The site's protective earth cable meets the transformer's steel frame at one point. This part is that point.

- It sits on the outer face of a painted steel channel's 10 mm web, midway between flanges that are 160 apart inside.
- The flanges reach 60 mm out from the web's face. Nothing may stand beyond them, where it could be struck in transport.
- The site brings a cable lug with a 13 mm hole for an M12 stud. A 29 mm spring washer, 3 thick, and an M12 nut, 10.8 high, hold it; a second lug may be added.
- The lug must seat on clean metal, clear of paint and of any joint to the web.
- A fault to the frame sends its current through here until the breaker trips.
- Indoor air, decades of service, joint retightened at the yearly clean.
- 300 a year.

Paint under an earth lug, or rust in its thread, would spoil the contact, so the part is stainless 304 and stays bare. Boss and stud are turned in one piece from 36 bar and welded to the web round the boss.

The boss is 36 across, wider than the 29 washer, so the lug is pressed flat on metal. Current passes from the lug into this face and need not go through the thread. Its height of 15 lifts the lug clear of the weld and the painted web.

The M12 stud stands 35 above the boss. Washer and nut take 13.8, which leaves 21 for lugs and the thread's end. The tip is 50 from the web, 10 inside the flanges.

At its root the stud is relieved to 9.4 over 3, below the thread's core, so that the threading tool can run out. The washer alone is 3 thick, so the nut always runs on full thread. A 1.2 chamfer starts the nut.

CAD program (OpenSCAD, mm):

```openscad
// Earth boss. Stud M12 for the site's earth lug

$fn = 96;

EARTH_BOSS_D = 36;
EARTH_BOSS_L = 15;
EARTH_STUD_L = 35;
EARTH_STUD_D = 12;
EARTH_CHAMFER = 1.2;
EARTH_RELIEF_D = 9.4;
EARTH_RELIEF_L = 3;

top = EARTH_BOSS_L + EARTH_STUD_L;

rotate_extrude()
    polygon([
        [0, 0],
        // boss
        [EARTH_BOSS_D / 2, 0],
        [EARTH_BOSS_D / 2, EARTH_BOSS_L],
        // thread relief
        [EARTH_RELIEF_D / 2, EARTH_BOSS_L],
        [EARTH_RELIEF_D / 2, EARTH_BOSS_L + EARTH_RELIEF_L],
        // stud
        [EARTH_STUD_D / 2, EARTH_BOSS_L + EARTH_RELIEF_L],
        [EARTH_STUD_D / 2, top - EARTH_CHAMFER],
        [EARTH_STUD_D / 2 - EARTH_CHAMFER, top],
        [0, top]
    ]);
```
